Behind a servomotor's rear housing sits an encoder that needs a removable, splash-proof cover, 5000 a year. Measured rearward from the cover's joint face, the housing's face lies at −0.8 mm behind a squeezed gasket, with a 125 mm bore whose stops stand at −3 mm and four M4 threads on a 136 mm circle at 60°, 150°, 240° and 330°; the face is 140 mm across its flats, and the cover must also close four open 11 mm recesses for screw heads in it, on a 143 mm circle at 30°, 120°, 210° and 300°; inside, a coupling 88 mm across lies at the joint, the 52 mm encoder reaches 40 mm back, and its cable loops out to a radius of 42 mm and back to 65 mm. The motor has 78.2 mm of free length from this face, and the cover must stand knocks from tools in a dusty hall.

The cover has to clear the cable's loop, take knocks and seal without bending. A die casting in A380 does this with little machining: only the joint face and the pilot are turned.

A cup rises from a 5.2 mm plate. It tapers from 100 to 96 mm outside, which is also its draft, and its end is 3.8 mm thick. Inside, the radius is 46.4 mm at the joint and 44.2 mm at the end, so coupling and cable stay clear. The cup is 74.4 mm deep, 9 mm more than the loop needs.

A 124.9 mm pilot, 3 mm high, centres the cover and bottoms on the housing's stops, so the screws can't crush the gasket. The screw holes are cast, with heads sunk 3 mm. A collar and two shallow ring grooves mark the outside.

The model, in build123d:

```python
"""Encoder cover."""

from functools import cache
from math import cos, radians, sin, tan
from build123d import *

FRAME = 140
HALF = FRAME / 2
LOBE_PCD, LOBE_R, LOBE_ANGLE, LOBE_ROOT = 141, 10, 30, 1.5
TIE_ANGLES = [LOBE_ANGLE + 90 * k for k in range(4)]
COVER_ANGLES = [90 - LOBE_ANGLE + 90 * k for k in range(4)]
FLAT_W = LOBE_PCD * sin(radians(LOBE_ANGLE))
M4_CLEAR = 4.5
LEAD = 0.5  # lead-in chamfers
STOCK = 0.5
REAR_END = 320
COVER_FACE = 326
MOTOR_END = 399
SEATED = 0.8
COVER_AT = REAR_END + SEATED
COVER_T, COVER_L = COVER_FACE - COVER_AT, MOTOR_END - COVER_AT
COVER_PCD, COVER_LOBE_R, COVER_SIDE_R = 136, 11, 130
COVER_CBORE_D, COVER_CBORE = 13, 3
COVER_GROOVE_D, COLLAR_D, COLLAR_H = 117, 108, 3
CUP_ROOT_D, CUP_END_D, CUP_EDGE = 100, 96, 2.5
CUP_CIRCLE_D, CUP_DIMPLE_D = 50, 3
CUP_WALL, COVER_PILOT_D, COVER_PILOT_H = 3.8, 125, 3


def slope(length, angle):
    return length * tan(radians(angle))


def polar(r, angle):
    return r * cos(radians(angle)), r * sin(radians(angle))


def on_circle(diameter, angles):
    return [polar(diameter / 2, a) for a in angles]


def raised(points, z):
    return [(x, y, z) for x, y in points]


def profile(*points, on=Plane.XZ):
    """A closed outline through (u, v) or (u, v, corner radius); on the XZ plane it is a half section to revolve."""
    with BuildSketch(on) as sketch:
        with BuildLine():
            Polyline(*[p[:2] for p in points], close=True)
        make_face()
        for u, v, radius in (p for p in points if len(p) == 3):
            fillet(sketch.vertices().sort_by_distance((u, v, 0))[0], radius)
    return sketch.sketch


def hollow_corners(sketch, low, high):
    """The corners of a sketch that lie between two radii."""
    return [v for v in sketch.vertices() if low < Vector(v.X, v.Y).length < high]


def cover_outline(grow=0, z=0):
    """Flat along the top, curved on the other sides, with fuller lobes round three of the four screws."""
    with BuildSketch(Plane.XY.offset(z)) as sketch:
        Rectangle(FRAME + 2 * grow, FLAT_W)
        Rectangle(FLAT_W, FRAME + 2 * grow)
        for centre in on_circle(2 * (COVER_SIDE_R - HALF + 0.02), (0, 90, 180)):
            with Locations(centre):
                Circle(COVER_SIDE_R + grow, mode=Mode.INTERSECT)
        with Locations(on_circle(LOBE_PCD, TIE_ANGLES + COVER_ANGLES[:1])):
            Circle(LOBE_R + grow)
        with Locations(on_circle(COVER_PCD, COVER_ANGLES[1:])):
            Circle(COVER_LOBE_R + grow)
        Circle(HALF + grow - 0.1)
        Rectangle(FRAME + 2 * grow, FRAME + 2 * grow, mode=Mode.INTERSECT)
        fillet(hollow_corners(sketch, HALF + grow - 0.2, HALF + grow), LOBE_ROOT)
    return sketch.sketch


def core_pin(d, length, draft=1.5):
    """A tapered pin, d across where it leaves the die at z = 0; a negative length points down."""
    with BuildPart() as pin:
        revolve(profile((0, 0), (d / 2, 0), (d / 2 - slope(abs(length), draft), length), (0, length)), Axis.Z)
    return pin.part


def faced(z, way):
    """All stock beyond the face at z."""
    return profile((0, z), (FRAME, z), (FRAME, z + way * 10), (0, z + way * 10))


COVER_HOLES = on_circle(COVER_PCD, COVER_ANGLES)
COVER_PILOT_R = COVER_PILOT_D / 2 - 0.05
COVER_PILOT = [(COVER_PILOT_R - LEAD, -COVER_PILOT_H), (COVER_PILOT_R, LEAD - COVER_PILOT_H), (COVER_PILOT_R, 0)]


@cache
def cover_casting():
    root, end, collar = CUP_ROOT_D / 2, CUP_END_D / 2, COVER_T + COLLAR_H
    pilot, nose = COVER_PILOT_R + STOCK, -COVER_PILOT_H - STOCK
    with BuildPart() as cover:
        extrude(cover_outline(0, -STOCK), amount=COVER_T + STOCK, taper=2)
        fillet(cover.edges().group_by(Axis.Z)[-1], 1)
        revolve(profile((0, COVER_T), (COLLAR_D / 2, COVER_T), (root + 0.6, collar), (root, collar + 3), (end, COVER_L, CUP_EDGE), (0, COVER_L)), Axis.Z)
        revolve(profile((pilot - 4.6, -STOCK), (pilot - 4, -1.1), (pilot - 3.6, nose), (pilot - 0.2, nose), (pilot, -1.1), (pilot + 0.6, -STOCK)),
                Axis.Z)
        revolve(profile((0, -STOCK), (root - CUP_WALL + 0.2, -STOCK), (end - CUP_WALL, COVER_L - CUP_WALL, 2), (0, COVER_L - CUP_WALL)),
                Axis.Z, mode=Mode.SUBTRACT)
        for d, z in ((COVER_GROOVE_D, COVER_T), (CUP_CIRCLE_D, COVER_L)):
            revolve(profile((d / 2 - 0.8, z), (d / 2 - 0.3, z - 0.7), (d / 2 + 0.3, z - 0.7), (d / 2 + 0.8, z)), Axis.Z, mode=Mode.SUBTRACT)
        with Locations(raised(on_circle(CUP_CIRCLE_D - CUP_DIMPLE_D, (0, 180)), COVER_L)):
            add(core_pin(CUP_DIMPLE_D, -0.5, 30), mode=Mode.SUBTRACT)
        with Locations(raised(COVER_HOLES, COVER_T)):
            add(core_pin(COVER_CBORE_D + 0.5, -COVER_CBORE, 10), mode=Mode.SUBTRACT)
            add(core_pin(M4_CLEAR + 0.6, -COVER_T - STOCK, 3), mode=Mode.SUBTRACT)
    return cover.part


with BuildPart() as cover:
    add(cover_casting())
    revolve(faced(-COVER_PILOT_H, -1), Axis.Z, mode=Mode.SUBTRACT)
    revolve(profile(*COVER_PILOT, (FRAME, 0), (FRAME, -COVER_PILOT_H)), Axis.Z, mode=Mode.SUBTRACT)

result = cover.part
```
